Design the right-hand half shell of a 4,900 mm planing boat, 12 a year. It meets its mirror half on the centreline; together they stay under 1,500 wide. It takes 40 kPa on bottom strips 260 wide, in sea water and sun.

Datum: x aft from the bow, z up from the skeg's foot.
- Hatch frames, 969 wide, fit between the sides at z 1,236 to 1,248.
- The transom's top is at x 4,886, z 892, leaning 12° aft. Above it the engine needs 330 each side of the centreline.
- Side, x/z: M52 fuel fill 3,272/1,080; 70 mm vents 2,880 and 3,665/1,080, each with M4 screws 52 fore and aft; M26 fittings 3,480/1,080, 2,050/1,160, 4,220/1,180, 2,500/1,160.
- Stern, y/z: 51 mm hose spigot 455/1,030, three M4 screws on 38 radius; stop button 420/1,170, held by a 29 mm fixing ring on a 64 mm plate that is bonded to the hull's outside; the ring passes through the hull.
- M8 bow-eye legs on the centreline, z 1,086 and 1,122.

The bottom load sets the wall. Two 1.5 mm glass skins on 9 mm of PVC foam see 0.04 × 260² / 8 / (1.5 × 10.5) = 21 MPa. One 3 mm skin would see 0.04 × 260² / 8 × 6 / 3² = 225 MPa, more than half its strength, which is too much for repeated slams, and it would bend far more. Glass and epoxy are infused under vacuum in a female mould, which suits twelve a year.

The bottom rises at about 20° aft and much more steeply forward, to soften the entry. A chine flat, 55 mm wide with its rounded edges, turns spray outward. Above a crease the side leans in by 17°, so its fittings stay inside the beam and spilt fuel runs off.

That lean would lock a whole hull in its mould. This half draws out sideways, helped by 1.2° of draft on foredeck and stern. Edges are rounded by 18 mm and the crease by 30, so that fabric and core follow them. The engine's opening and all fitting holes are cut after moulding, the holes in a jig. Along these cuts, at the hull's other open edges and under fittings, the wall is laid up as 12 mm of solid glass: there nuts would crush foam, and water would get in behind the skins.

The part in build123d (millimetres):

```python
"""Starboard hull."""

import math
from functools import cache
from build123d import *

SIDES = (-1, 1)  # port, starboard
CLEAR = {3: 3.4, 4: 4.5, 5: 5.5, 6: 6.6, 8: 9, 10: 11, 12: 13.5}  # clearance holes


def sin(a):
    return math.sin(math.radians(a))


def cos(a):
    return math.cos(math.radians(a))


def tan(a):
    return math.tan(math.radians(a))


def fair(rows, x):
    """The row at x, on smooth curves that pass through the given rows and never overshoot them."""
    rates = [[(v - u) / (b[0] - a[0]) for u, v in zip(a, b)] for a, b in zip(rows, rows[1:])]
    spans = [b[0] - a[0] for a, b in zip(rows, rows[1:])]
    inner = [[3 * (g + h) / ((2 * h + g) / p + (h + 2 * g) / q) if p * q > 0 else 0 for p, q in zip(a, b)] for a, b, g, h in zip(rates, rates[1:], spans, spans[1:])]
    slopes = [rates[0], *inner, rates[-1]]
    k = min(max(sum(r[0] <= x for r in rows) - 1, 0), len(rows) - 2)
    t, h = (x - rows[k][0]) / spans[k], spans[k]
    return [(1 + 2 * t) * (1 - t) ** 2 * a + t * (1 - t) ** 2 * h * p + t * t * (3 - 2 * t) * b + t * t * (t - 1) * h * q for a, b, p, q in zip(rows[k], rows[k + 1], slopes[k], slopes[k + 1])]


def facing(at, way, across=None):
    """The place at a point whose z axis points along way."""
    return Location(Plane(at, x_dir=across, z_dir=way))


def side_view(y=0):
    """Sketch plane with the boat's x and z; it extrudes toward port."""
    return Plane.XZ.offset(-y)


def rounded_outline(corners):
    """A face through corners (u, v) or (u, v, radius)."""
    with BuildSketch() as sketch:
        with BuildLine():
            Polyline(*[c[:2] for c in corners], close=True)
        make_face()
        for radius in sorted({c[2] for c in corners if len(c) > 2 and c[2]}):
            spots = [Vector(*c[:2]) for c in corners if len(c) > 2 and c[2] == radius]
            fillet([v for v in sketch.vertices() if any((Vector(v) - s).length < 1e-4 for s in spots)], radius)
    face = sketch.sketch.face()
    return face if face.normal_at().Z > 0 else -face


LENGTH = 4900
SHEER = 1248  # top edge of the sides
SKIN = 12
SEAM = 0.08  # half the bond line between the two mouldings
LINES = [  # x, half-breadth and height of the chine, width and rise of its flat, deadrise, flare of the side above it
    (-50, -50, 1008, 15, 66, 89, 6), (30, -2, 987, 17, 60, 84.5, 6.6), (200, 101, 942, 24, 44, 75.3, 8), (400, 209, 889, 31, 29, 65.2, 9.2),
    (700, 339, 816, 38, 16, 51.9, 10.3), (1000, 442, 757, 44, 9, 41.7, 10), (1400, 535, 693, 50, 5, 32.3, 6.6), (1800, 594, 650, 54, 4, 26.4, 4.2),
    (2200, 634, 620, 55, 4, 22.4, 3), (2600, 657, 604, 55, 4, 20.2, 2.2), (3000, 667, 600, 55, 4, 19.6, 2), (3200, 668, 600, 55, 4, 19.6, 2), (5010, 668, 600, 55, 4, 19.6, 2),
]
STATIONS = sorted({row[0] for row in LINES} | {3400, 3700, 4300})
DECK_HALF, TUMBLEHOME = 497, 17  # half-breadth at the sheer, and the inward lean of the flat side
EDGE_R, CREASE_R, COAMING_R = 18, 30, 70  # deck and stern edges; the crease; the rise at the foredeck's end
CHINE_R, COVE_R = 18, 20  # outer and inner edge of the chine flat
DRAFT = 1.2  # of foredeck and stern, along y
FOREDECK = [(-200, 1183), (1150, 1245)]  # on the centreline
STERN_TOP, STERN_SLOPE = 4697, 31.5  # where the sloping stern meets the sheer on the centreline; its lean from upright
WELL_HALF = 330  # the engine's opening in the sloping stern
TRIM_CUTTER, TRIM_STEP = 50, 42
BOW_EYE_Z, BOW_EYE_HALF = 1104, 18  # its middle, and from there to each leg
BOW_EYE_LEGS = [BOW_EYE_Z + s * BOW_EYE_HALF for s in SIDES]
MAST_Y = -455
MAST_FOOT, FOOT_HOLES = (MAST_Y, 1010), [(u, v) for u in (-24, 24) for v in (-36, 36)]  # y and z on the sloping stern
CONDUIT, STOP_BUTTON, HOSE = (-487, 1122), (420, 1170), (455, 1030)  # the same
HOSE_HOLES = [(38 * cos(a), 38 * sin(a)) for a in (90, 210, 330)]
FILL, FILL_THREAD = (3272, 1080), 52  # x and z on the starboard side, whose lean sheds what is spilt
SIDE_VENTS, VENT_BORE, BLOWER_HOLES = [(2880, 1080), (3665, 1080)], 70, [(52, 0), (-52, 0)]  # air into and out of the tank's bay, each over 380 from the fill
SIDE_FITTINGS = [(3480, 1080), (2050, 1160), (4220, 1180), (2500, 1160)]
FITTING_THREAD = 26


def hull_lines(x):
    """Bottom, chine flat and side at x, each as (half-breadth, z, angle from level)."""
    _, half, z, flat, rise, deadrise, flare = fair(LINES, x)
    return (half - flat * cos(rise), z - flat * sin(rise), deadrise), (half, z, rise), (half, z, 90 - flare)


def hull_corners(x, inset, low=330, high=1390):
    """Below the keel, inner chine, outer chine and above the sheer, on the surface that lies inset inside the hull's."""

    def depth(line, p):
        return (p[1] - line[1]) * cos(line[2]) - (p[0] - line[0]) * sin(line[2])

    def meet(a, da, b, db):
        ca, cb = da + a[1] * cos(a[2]) - a[0] * sin(a[2]), db + b[1] * cos(b[2]) - b[0] * sin(b[2])
        return (ca * cos(b[2]) - cb * cos(a[2])) / sin(b[2] - a[2]), (ca * sin(b[2]) - cb * sin(a[2])) / sin(b[2] - a[2])

    here, ahead, astern = hull_lines(x), hull_lines(x - 1), hull_lines(x + 1)
    corners = []
    for pair in ((0, low), (0, 1), (1, 2), (2, high)):
        lines = [here[k] if k < 3 else (0, k, 0) for k in pair]
        p = meet(lines[0], 0, lines[1], 0)
        insets = [inset * math.hypot(1, (depth(astern[k], p) - depth(ahead[k], p)) / 2) if k < 3 else 0 for k in pair]
        corners.append(meet(lines[0], insets[0], lines[1], insets[1]))
    return corners


def side_half(z, inset=0):
    """Half-breadth of the flat side at a height."""
    return DECK_HALF + (SHEER - z) * tan(TUMBLEHOME) - inset / cos(TUMBLEHOME)


def stern_x(y, z, inset=0):
    return STERN_TOP + (SHEER - z) * tan(STERN_SLOPE) - abs(y) * tan(DRAFT) - inset / cos(STERN_SLOPE)


def on_stern(y, z):
    """A place on the sloping stern: z points out of it, y up the slope."""
    out = Vector(1, math.copysign(tan(DRAFT), y), tan(STERN_SLOPE))
    return facing((stern_x(y, z), y, z), out, Vector(0, 0, 1).cross(out))


def on_side(x, z):
    """A place on the flat starboard side: z points out of it, y up."""
    return facing((x, side_half(z), z), (0, cos(TUMBLEHOME), sin(TUMBLEHOME)), (-1, 0, 0))


@cache
def hull_curves(inset):
    """The sections at the stations, closed beyond the centreline, and the curves through their corners."""
    sections = []
    for x in STATIONS:
        points = [(x, -y, z) for y, z in hull_corners(x, inset)]
        sections.append([*points, (x, 250, points[-1][2]), (x, 250, points[0][2])])
    return sections, [Edge.make_spline(list(line), parameters=STATIONS) for line in zip(*sections)]


@cache
def hull_body(inset):
    """The port half of the hull as a solid, running on past sheer, stern and centreline."""

    def edges_between(part, first, second):
        return [e for f in part.faces() if first(f) for g in part.faces() if second(g) and not g.is_same(f) for e in f.edges() if any(e.is_same(h) for h in g.edges())]

    def looks(way):
        return lambda f: f.geom_type == GeomType.PLANE and f.normal_at().dot(Vector(way).normalized()) > 0.99999

    side, stern = (0, -cos(TUMBLEHOME), sin(TUMBLEHOME)), (1, -tan(DRAFT), tan(STERN_SLOPE))
    edge_r = EDGE_R - inset
    with BuildPart() as body:
        sections, curves = hull_curves(inset)
        strakes = [Face.make_surface_from_curves(a, b) for a, b in zip(curves, curves[1:] + curves[:1])]
        add(Solid(Shell([*strakes, *(Face(Wire.make_polygon(sections[k])) for k in (0, -1))])))
        fillet(body.edges().sort_by_distance(curves[1] @ 0.5)[0], COVE_R + inset)
        fillet(body.edges().sort_by_distance(curves[2] @ 0.5)[0], CHINE_R - inset)
        split(bisect_by=Plane((0, -side_half(SHEER, inset), SHEER), z_dir=-Vector(side)))
        split(bisect_by=Plane((stern_x(0, SHEER, inset), 0, SHEER), z_dir=-Vector(stern)))
        fillet(edges_between(body, looks(side), looks(stern)), edge_r)
        fillet(edges_between(body, looks(side), lambda f: f.geom_type == GeomType.BSPLINE and f.area > 1e5 and f.center().Z < SHEER), CREASE_R - inset)
        (x0, z0), (x1, z1) = FOREDECK
        with BuildSketch(side_view()):
            add(rounded_outline([(x0, z0), (x1, z1, COAMING_R), (x1 + 200, z1 + 200), (x0, z1 + 200)]))
            if inset:
                offset(amount=inset)
        extrude(amount=700, dir=(0, -1, -tan(DRAFT)), both=True, mode=Mode.SUBTRACT)
        fillet(edges_between(body, looks(side), looks((-(z1 - z0) / (x1 - x0), -tan(DRAFT), 1))), edge_r)
    return body.part


def hull_holes(side):
    """(place, diameter, depth) of all that is cut in a moulding afterwards."""
    passes = [side * y for y in range(WELL_HALF - TRIM_CUTTER // 2, 0, -TRIM_STEP)]  # down the sloping stern, for the engine's opening
    holes = [(facing((stern_x(y, SHEER + 20, SKIN / 2), y, SHEER + 20), (-sin(STERN_SLOPE), 0, cos(STERN_SLOPE))), TRIM_CUTTER, 470) for y in passes]
    holes += [(facing((-10, 0, z), (-1, 0, 0)), CLEAR[8], 80) for z in BOW_EYE_LEGS]
    if side < 0:
        fittings = [(on_stern(*MAST_FOOT) * Pos(*h), CLEAR[6]) for h in FOOT_HOLES] + [(on_stern(*CONDUIT), 32.5)]
    else:
        fittings = [(on_stern(*HOSE) * Pos(*h), CLEAR[4]) for h in HOSE_HOLES] + [(on_stern(*HOSE), 52), (on_stern(*STOP_BUTTON), 35)]
        fittings += [(on_side(*FILL), FILL_THREAD + 1), *((on_side(*at), FITTING_THREAD + 0.5) for at in SIDE_FITTINGS)]
        fittings += [(on_side(*at), VENT_BORE) for at in SIDE_VENTS] + [(on_side(*at) * Pos(*h), CLEAR[4]) for at in SIDE_VENTS for h in BLOWER_HOLES]
    return holes + [(place * Pos(0, 0, 1), d, SKIN + 3) for place, d in fittings]


@cache
def hull_moulding():
    with BuildPart() as half:
        with Locations((-100, -SEAM, SHEER)):
            Box(LENGTH + 100, 800, 1000, align=(Align.MIN, Align.MAX, Align.MAX))
        add(hull_body(0), mode=Mode.INTERSECT)
        add(hull_body(SKIN), mode=Mode.SUBTRACT)
    return half.part


side = 1

with BuildPart() as half:
    add(hull_moulding() if side < 0 else hull_moulding().mirror(Plane.XZ))
    add([place * Solid.make_cylinder(d / 2, depth, Plane.XY.offset(-depth)) for place, d, depth in hull_holes(side)], mode=Mode.SUBTRACT)

result = half.part
```
